At each end of a small driverless vehicle, a bar backs a rubber contact edge that is 464 mm long and 35 mm high at its ends. From the bar's centre, the edge has M5 threads in its back at 0 and ±190 mm and a cable sleeve, 7.8 mm across and 17 mm long, 135 mm to one side; two arms 20 mm square reach the bar's back at ±86 mm, sloping at 48° and cut to an upright face 30 mm high. Running into a flat obstacle at 2 km/h presses the edge with 4 kN over its length, outdoors as well as in, and we need 100 bars a year.

The edge wants a flat back of its own length and height, so I take 35 × 15 × 2 mm box tube in S235, sawn to 464 mm. The 35 mm height leaves 2.5 mm above and below each arm's end for the weld.

Outside the arms the bar overhangs by 136 mm. At 8.6 N/mm that gives 80 N·m on 0.81 cm³, about 99 MPa. A post struck with the same 4 kN at the very end would bend it, which I accept: the bar is welded to its arms, but the whole bumper unbolts from the vehicle and can be replaced.

The edge's screws sit inside the tube: 5.5 mm holes in the front wall for the M5 shanks, and 11 mm holes opposite for heads and key. An 8 mm hole through both walls passes the cable's sleeve.

S235 rusts outdoors, so the bar is painted once it is welded to its arms. Paint hardly reaches the inside, and with plugs in the tube's ends, water that enters by the 11 mm holes would stand 10 mm deep without a drain. So the bar has 6 mm holes through its top and bottom walls at ±210 mm, between the end screws and the plugs, and drains either way up.

The part in build123d (millimetres):

```python
"""Bumper bar, about its centre: z runs along it and x over its height, and its front faces -y."""

from build123d import *

TUBE_WALL = 2
TUBE_R = 3
BUMPER_L = 464
BUMPER_H = 35
BUMPER_T = 15
EDGE_SCREW_XS, EDGE_LEAD_X, EDGE_SLEEVE = (-190, 0, 190), -135, 8
DRAIN_XS, DRAIN_D = (-210, 210), 6
CUT = Mode.SUBTRACT


def outline(points, plane=Plane.XY):
    """A closed sketch through (x, y) or (x, y, corner radius)."""
    points = list(points)
    if sum(a[0] * b[1] - b[0] * a[1] for a, b in zip(points, points[1:] + points[:1])) < 0:
        points.reverse()
    with BuildSketch(plane, mode=Mode.PRIVATE) as sketch:
        Polygon(*[p[:2] for p in points], align=None)
        for x, y, radius in (p for p in points if len(p) == 3):
            fillet(sketch.vertices().sort_by_distance((x, y, 0))[0], radius)
    return sketch.sketch


def oblong(x0, x1, y0, y1, radius=0):
    return [(x, y, radius) if radius else (x, y) for x, y in ((x0, y0), (x1, y0), (x1, y1), (x0, y1))]


def prism(points, low, high, plane=Plane.XY, mode=Mode.ADD):
    extrude(outline(points, plane.offset(low)), high - low, dir=plane.z_dir, mode=mode)


def rounds(d, low, high, centres=((0, 0),), plane=Plane.XY, mode=Mode.ADD):
    with BuildSketch(plane.offset(low), mode=Mode.PRIVATE) as sketch:
        with Locations(*centres):
            Circle(d / 2)
    extrude(sketch.sketch, high - low, dir=plane.z_dir, mode=mode)


def holes(d, low, high, centres=((0, 0),), plane=Plane.XY):
    rounds(d, low, high, centres, plane, CUT)


def box_tube(w, h, length, wall=TUBE_WALL, start=0):
    radius = max(TUBE_R, wall + 1)
    prism(oblong(-w / 2, w / 2, -h / 2, h / 2, radius), start, length)
    prism(oblong(wall - w / 2, w / 2 - wall, wall - h / 2, h / 2 - wall, radius - wall), start, length, mode=CUT)


with BuildPart() as bar:
    box_tube(BUMPER_H, BUMPER_T, BUMPER_L / 2, start=-BUMPER_L / 2)
    holes(5.5, 0, BUMPER_T, [(0, x) for x in EDGE_SCREW_XS], Plane.XZ)
    holes(11, -BUMPER_T, 0, [(0, x) for x in EDGE_SCREW_XS], Plane.XZ)  # the heads pass the back wall
    holes(EDGE_SLEEVE, -BUMPER_T, BUMPER_T, [(0, EDGE_LEAD_X)], Plane.XZ)
    holes(DRAIN_D, -BUMPER_H, BUMPER_H, [(0, x) for x in DRAIN_XS], Plane.YZ)  # through top and bottom, to drain either way up

result = bar.part
```
